- Carries the front end of a switch rotor inside a sealed gas housing, and takes its forward thrust.
- Shaft: Ø19.92, hard and smooth, with a Ø28 collar behind the bearing.
- Housing: a brass cartridge with a Ø24 seat, 20 deep from its rear face. Bearing and cartridge go in together from the front, through a Ø32 bore.
- The shaft's collar stands 1.7 mm behind the cartridge's rear face; 0.2 of that must remain as end play.
- Radial load about 30 N. Gas at 0.04 MPa pushes the shaft forward.
- Turns 60° each way in about 35 ms, 8,000 operations in all.
- Dry SF6 with traces of arc products; no relubrication.
- 2,000 a year.

Loads are small: the gas pushes with 0.04 × 314 mm² = 13 N, and 30 N over 20 × 19 mm is under 0.1 MPa. What matters is running for life without grease, so I choose acetal. It is turned from rod, with seat and bore cut in one chucking so that they are concentric.

The outside is Ø24.04, a light press in the Ø24 seat. Pressing and warmth close a plastic bore, so I cut it at 20.1 for the 19.92 shaft. The body is 19 mm long and stops short of the seat's floor.

A 1.5 mm flange on the rear end takes the collar's thrust and leaves the 0.2 mm of end play. At Ø30 it covers the whole Ø28 collar and still passes the Ø32 bore. Chamfers of 0.5 mm ease the pressing and the shaft's entry.

The part in build123d (millimetres):

```python
"""Front bearing."""

from build123d import *

TIGHT = 0.04
FRONT_BEARING = (24, 19)
THRUST_T = 1.5
COLLAR_D = 28
SHAFT_D = 20


def stepped(start, *steps):
    """A turned body along z from start; each step is (diameter, the z at which it ends)."""
    points, z = [(0, start)], start
    for diameter, end in steps:
        points += [(diameter / 2, z), (diameter / 2, end)]
        z = end
    with BuildPart() as body:
        with BuildSketch(Plane.XZ):
            Polygon(*points, (0, z), align=None)
        revolve(axis=Axis.Z)
    return body.part


def rims(body, diameter):
    """A turned body's edges of that diameter, from its lower end upward."""
    return body.edges().filter_by(GeomType.CIRCLE).filter_by(lambda edge: abs(2 * edge.radius - diameter) < 0.001).sort_by(Axis.Z)


def end_edge(body, end):
    """The outer edge of a turned body's lower (0) or upper (-1) end."""
    return body.edges().filter_by(GeomType.CIRCLE).group_by(Axis.Z)[end].sort_by(SortBy.RADIUS)[-1]


bore = SHAFT_D + 0.1  # it closes as the bush is pressed in and warms
with BuildPart() as bearing:
    add(stepped(-THRUST_T, (COLLAR_D + 2, 0), (FRONT_BEARING[0] + TIGHT, FRONT_BEARING[1])))
    Hole(bore / 2)
    chamfer([end_edge(bearing, -1), *rims(bearing, bore)], 0.5)

result = bearing.part
```
